- Fixes a bracket arm to the side wall of a fuel cell case on a truck or bus. Four brackets carry the case, each on a rubber isolator.
- Datum: the wall's outer face, on the bracket's centre line, level with the arm's underside. x points out, y along the wall, z up.
- Wall: 20 mm aluminium with M10 threads at y ±52, z 8 and 92.
- Arm: a steel U-section, open upward, 72 mm wide and 102 mm high. Its end stands against this part from z 0 to 102.
- Isolator axis: x 62.
- Load: about 160 kg rides on four isolators, 60 % of it on the front two (estimates). At 5 g each of these bears 0.6 × 160 × 9.81 × 5 / 2 = 2.4 kN, up or down.
- Free wall: y ±66, z −20 to 114.
- Road spray, salt and vibration.
- 1,200 a year.

The wall's threads lie outside the arm, so a flat plate has to carry the load sideways from the arm to the screws.

- **Material and process:** S355, 8 mm thick, cut by laser. The arm is welded on and both are coated together.
- **Outline:** 130 × 116 mm with 8 mm corners. It stands out 29 mm on each side of the arm and a little above and below it, which leaves room for a weld all round.
- **Holes:** four of 11 mm, for M10. Their centres are 16 mm from the arm's flanks, so a socket fits over the heads.
- **Strength:** the isolator's moment is 2.4 kN × 62 mm = 149 N m. Over the 84 mm between screw rows that is 1.8 kN, or 0.89 kN a screw. A 32 mm strip of plate then sees 890 × 16 / (32 × 8² / 6) = 42 MPa, far below yield.

The model, in FreeCAD:

```python
"""Mount plate."""

import FreeCAD as App
import Part
from FreeCAD import Vector

X = Vector(1, 0, 0)
BRACKET_PLATE = 8
BRACKET_HOLES = [(y, z) for y in (-52, 52) for z in (8, 92)]


def block(xs, ys, zs, r):
    """A block whose edges along X are rounded."""
    box = Part.makeBox(xs[1] - xs[0], ys[1] - ys[0], zs[1] - zs[0], Vector(xs[0], ys[0], zs[0]))
    along_x = [e for e in box.Edges if e.BoundBox.YLength < 0.01 and e.BoundBox.ZLength < 0.01]
    return box.makeFillet(r, along_x)


def bores(points, way, d, depth):
    return [Part.makeCylinder(d / 2, depth, Vector(*p), way) for p in points]


CLEARANCE = {3: 3.4, 4: 4.5, 5: 5.5, 6: 6.6, 8: 9, 10: 11, 12: 13.5}

plate = block((0, BRACKET_PLATE), (-65, 65), (-8, 108), 8)
plate = plate.cut(bores([(0, *p) for p in BRACKET_HOLES], X, CLEARANCE[10], BRACKET_PLATE))

result = plate
Part.show(result)
```
